A robot's forearm turns in two taper roller bearings. One bearing's inner ring is pushed along by a gear wheel, which eight M8 screws pull against the end of the forearm's journal. This part fills the gap between wheel and bearing, and so decides how tightly the bearings run.

- Journal diameter: 90.02 mm.
- The bearing's inner ring has an end face from 93 mm, where its 1.5 mm corner ends, to about 104 mm in diameter. The rollers lie outside it and must stay free.
- The gap is nominally 3 mm when the wheel is seated. It differs from robot to robot, and is measured at assembly.
- If the part is too long, it may take the full pull of the screws, about 30 kN each.
- It runs in gear oil.
- Yearly need: 1,500.

Because the gap is measured on every robot, the part should have one dimension that is easy to correct. A flat ring does that: it is turned from C45, and its faces are ground until the length matches.

The bore is 90.3 mm, which slides over the 90.02 mm journal without binding. The outside is 100 mm, just inside the edge of the bearing's inner ring, so nothing touches the rollers. With 0.5 mm broken off each edge, the ring's face is 1,150 mm². The bearing's inner ring touches it only from 93 mm outward, on 905 mm².

If the ring is too long and takes all eight screws, 240 kN over those 905 mm² gives 265 MPa. Normalised C45 yields at 275 MPa or more, so it just carries this, and the ring needs no hardening. A ring of the gap's nominal 3 mm leaves nothing to grind, and is too short wherever the gap is wider: two bearings that are each 0.2 mm narrow, as their tolerance allows, widen it by 0.4 mm. The ring is therefore turned 4 mm long, and loses 1 mm by grinding where the gap is nominal; the edges are broken again after grinding. The ring needs no holes or key, because the wheel clamps it.

The model, in FreeCAD:

```python
"""Preload ring."""

import FreeCAD as App
import Part
from FreeCAD import Vector

LEAD_IN = 0.5
SHIM, TO_GRIND = 3, 1  # the nominal gap, and the extra length from which the ring is ground to the measured gap

outside = Part.makeCylinder(100 / 2, SHIM + TO_GRIND)
inside = Part.makeCylinder(90.3 / 2, SHIM + TO_GRIND)
part = outside.cut(inside)

# a lead-in on each square edge
part = part.makeChamfer(LEAD_IN, [e for e in part.Edges if isinstance(e.Curve, Part.Circle)])

result = part
Part.show(result)
```
